The pressure hull of an underwater vehicle needs its main cylindrical length, which holds four thrusters, two sensor fittings and the tether. The aft edge is the datum.

- Length 492. Both ends are butt welded to hull sections 360 in outside diameter.
- Four thruster bosses, 104 across, are welded in at 165 and 368, one on each side, level with the axis. Each is a ring 36 long with a 64 bore, and stands out of the wall on both faces.
- Two sensor fittings need 25 mm holes, square to the surface: at 342, 45° from the top toward starboard, and at 290, 56° from the top.
- The tether's fin, 56 long and 25 thick, is welded on top at 426, with a pad 80 long and 8 thick round its foot. The tether pulls 2.3 kN along itself, or 1.5 kN any way, at a point 207 above the wall.
- The hull rests in a saddle of 180 radius, 30 wide, at 45. A 20 mm key is welded to the bottom there.
- Two ribs, 339.6 across, are welded inside: at 254, and across the fore seam.
- Outside pressure 3.5 MPa, with air inside.
- The vehicle must float, so mass counts.
- Salt water; the outside is painted.
- Twelve a year.

Twelve short lengths a year don't justify a special extrusion, so I roll the barrel from plate and weld it along one seam. The seam runs low, 20° off the bottom, clear of the openings and the key. It is dressed flush inside and out, so that the ribs go in and the hull beds in its saddle.

The plate is 6061-T6, 10 thick. Outside pressure gives 3.5 x 180 / 10 = 63 MPa round the wall. Beside a weld this alloy keeps only about 110 MPa of yield, and there are welds at both ends and round every fitting, so I size to that figure. The margin alone doesn't carry a bare opening, where stress gathers to 2.5 x 63 = 158 MPa. The boss rings make up for the metal cut away: on each side of an opening, 20 x 36 = 720 square mm of ring stands in for 52 x 10 = 520 of wall. That leaves 95 MPa in the bosses' bores. The tether needs some of the margin too: with its 1.5 kN at full depth, the wall has 90 MPa.

The four boss openings are 104 across and leave 99 of plain wall between neighbours. They are cut after rolling, because a flat blank with such holes would kink at them in the rolls. The two 25 mm holes are drilled square to the curve, so their fittings stand square to it.

The part in FreeCAD (millimetres):

```python
"""Barrel. Its axis lies along x, with z up and starboard toward -y. The aft edge, the brief's datum, is at x = -370."""

from math import cos, radians, sin

import FreeCAD as App
import Part
from FreeCAD import Vector

HULL_R = 180
HULL_WALL = 10
CLOSING_X = 122  # the fore edge, where the next length of hull is welded on
BARREL_X = (-370, CLOSING_X)
SURGE_X = -205
SWAY_X = -2
BOSS_D = 104
SENSOR_PORTS = ((-28, 45), (-80, 56))  # depth sensor and vacuum plug: x, and degrees from the top toward starboard
PORT_HOLE = 25


def drill(part, ports):
    """Cuts holes in the open part."""
    cutters = []
    for x, a in ports:
        out = Vector(0, -sin(radians(a)), cos(radians(a)))
        start = Vector(x, 0, 0) + out * (HULL_R - HULL_WALL - 2)
        cutters.append(Part.makeCylinder(PORT_HOLE / 2, HULL_WALL + 4, start, out))
    return part.cut(cutters)


def course(ends, bosses):
    """A length of the barrel, with its openings for thruster bosses."""
    start, length = Vector(ends[0], 0, 0), ends[1] - ends[0]
    outer = Part.makeCylinder(HULL_R, length, start, Vector(1, 0, 0))
    inner = Part.makeCylinder(HULL_R - HULL_WALL, length, start, Vector(1, 0, 0))
    reach = HULL_R + 10
    openings = [Part.makeCylinder(BOSS_D / 2, 2 * reach, Vector(x, -reach, 0), Vector(0, 1, 0)) for x in bosses]
    return outer.cut(inner).cut(openings)


part = course(BARREL_X, (SURGE_X, SWAY_X))
part = drill(part, SENSOR_PORTS)

result = part.removeSplitter()
Part.show(result)
```
